A leaf spring lifts the tail of a small rocker, and this part is where it takes hold, one on each of three rockers, so three a year. It stands on a flat bracket with an M3 thread; above that face, the leaf's underside lies at 3.06 mm when the rocker is level, and the leaf is 0.3 mm thick steel, 12 mm wide, with a slot 5.5 mm wide and 9 mm long. The leaf pulls up with about 2 N when the rocker is level and with 4 to 5 N when the tail is at its lowest, and it slides and tilts a little as the rocker swings from 4.5° one way to 10.5° the other, in ordinary room dust without oil.

The leaf has to slide without binding, so it needs a smooth post and a head to push against. Brass runs well on dry spring steel and turns quickly from bar.

The post is 5 mm in diameter, 0.25 mm clear of the slot on each side, and the slot's length leaves 4 mm for sliding. The post is 3.36 mm high, so the head's underside meets the leaf's top when the rocker is level.

The head is 9 mm across and overlaps the slot by 1.75 mm on each side, so the leaf cannot slip off. At 1 mm thick it is ample for 5 N. A 3.2 mm bore takes the M3 screw, which clamps the button to the bracket and leaves the leaf free.

The part in CadQuery (millimetres):

```python
"""Spring button."""

import math
import cadquery as cq

LEAF_T = 0.3
LEAF_KNEES = (-33, -68)
LEAF_ANGLE = 5
LEAF_RISE = (LEAF_KNEES[0] - LEAF_KNEES[1]) * math.tan(math.radians(LEAF_ANGLE))
BUTTON_D = 5
BUTTON_HEAD_D = 9
BUTTON_HEAD_T = 1
BUTTON_L = LEAF_RISE + LEAF_T

result = (
    cq.Workplane("XY")
    .circle(BUTTON_D / 2)
    .extrude(BUTTON_L)
    .faces("<Z")
    .edges()
    .chamfer(0.2)
    .faces(">Z")
    .workplane()
    .circle(BUTTON_HEAD_D / 2)
    .extrude(BUTTON_HEAD_T)
    .faces(">Z")
    .workplane()
    .hole(3.2)
)
```
